Two of a drone's four motors turn clockwise, seen from above. Their shaft joins rotor, bearings and propeller. Heights in mm from the motor's foot.

- Bearings: bore 4, from 1.0 to 5.0 and from 8.5 to 12.5; inner rings 5.6 outside. The shaft must slide in by hand and be held both ways, with slight end float.
- At the lower end: a 0.3 thick shim of 4.05 bore, then a washer and an M2 screw.
- Rotor cap: bore 5.5 from 16.2 to 20, flat underneath. It must grip the shaft while the nut is turned.
- Propeller: bore 5, from 20 to 27.5, to be centred.
- M5 lock nut, 8 high, with its nylon ring ending 0.5 below the top; it must tighten in use.
- Load: 9 N upward, at up to 26,000 rpm, with crashes.
- 2,000 a year.

Every neighbour sits on one axis, so the shaft is turned in one piece from 420 stainless, hardened and ground on its seats.

From below, a 3.99 mm journal slides through both bearings. It ends at height 0.6: the 0.3 mm shim then leaves 0.1 mm of float, and the M2 screw tightens on the shaft's end instead of loading the balls. A 5.5 mm shoulder rests on the upper inner ring without touching the outer one.

A 7.5 mm collar stops the cap. Above it a 5.53 mm seat gives 0.03 mm of interference in the cap's bore.

A plain 4.97 mm shank centres the propeller over its first 4 mm; a thread would centre it poorly. After a relief groove the M5 thread runs to height 35.5, level with the nut's top. Its 0.5 mm end chamfer starts at 35.0, where the nylon ends, so full thread passes the nylon. The thread is left-hand, so drag on a clockwise propeller tightens the nut.

The model, in FreeCAD:

```python
"""Left-hand shaft. The same shape takes a right-hand or a left-hand M5 thread."""

import FreeCAD as App
import Part
from FreeCAD import Vector
from math import radians, tan

M2 = 2.0
M5 = 5.0
PROP_NUT_H = 8.0
EDGE = 0.3
BEARING_BORE = 4.0
BEARING_W = 4.0
TUBE_TOP = 12.5
BEARING_Z = (1.0, TUBE_TOP - BEARING_W)
CAP_ROOF = 16.2
SEAT_Z = 20.0
SHAFT_PRESS = 0.03
JOURNAL_D = BEARING_BORE - 0.01  # it slides through the bearings by hand
SHAFT_SEAT_D, COLLAR_D, COLLAR_T = 5.5, 7.5, 1.2
SHIM_T = 0.3
END_FLOAT = 0.1
SHAFT_END = BEARING_Z[0] - SHIM_T - END_FLOAT
STUD_CHAMFER, STUD_CENTRE_D = 0.5, 2.0
SHANK_D = M5 - 0.03  # the stud's plain part, which centres the propeller
RELIEF_Z, RELIEF_W, RELIEF_ROOT = 24.0, 2.0, 3.9  # thread relief
END_TAPPED, END_DRILLED, M2_CORE = 5.5, 7.0, 1.6
HUB_H = 7.5
SHAFT_TOP = SEAT_Z + HUB_H + PROP_NUT_H  # the stud ends level with its nut, so that full thread passes the whole nylon ring

journal, seat, stud, point = JOURNAL_D / 2, (SHAFT_SEAT_D + SHAFT_PRESS) / 2, M5 / 2, M2_CORE / 2 / tan(radians(59))
profile = [(0, SHAFT_END + END_DRILLED + point), (M2_CORE / 2, SHAFT_END + END_DRILLED), (M2_CORE / 2, SHAFT_END + END_TAPPED), (M2 / 2, SHAFT_END + END_TAPPED),
           (M2 / 2, SHAFT_END), (journal - EDGE, SHAFT_END), (journal, SHAFT_END + EDGE), (journal, TUBE_TOP), (SHAFT_SEAT_D / 2, TUBE_TOP),
           (SHAFT_SEAT_D / 2, CAP_ROOF - COLLAR_T), (COLLAR_D / 2, CAP_ROOF - COLLAR_T), (COLLAR_D / 2, CAP_ROOF), (seat, CAP_ROOF), (seat, SEAT_Z - 0.8),
           (SHANK_D / 2, SEAT_Z - EDGE), (SHANK_D / 2, RELIEF_Z), (RELIEF_ROOT / 2, RELIEF_Z), (RELIEF_ROOT / 2, RELIEF_Z + RELIEF_W), (stud, RELIEF_Z + RELIEF_W),
           (stud, SHAFT_TOP - STUD_CHAMFER), (stud - STUD_CHAMFER, SHAFT_TOP), (STUD_CENTRE_D / 2, SHAFT_TOP), (0, SHAFT_TOP - STUD_CENTRE_D / 2)]
wire = Part.makePolygon([Vector(x, 0, z) for x, z in profile + profile[:1]])
shaft = Part.Face(wire).revolve(Vector(0, 0, 0), Vector(0, 0, 1), 360)

result = shaft
Part.show(result)
```
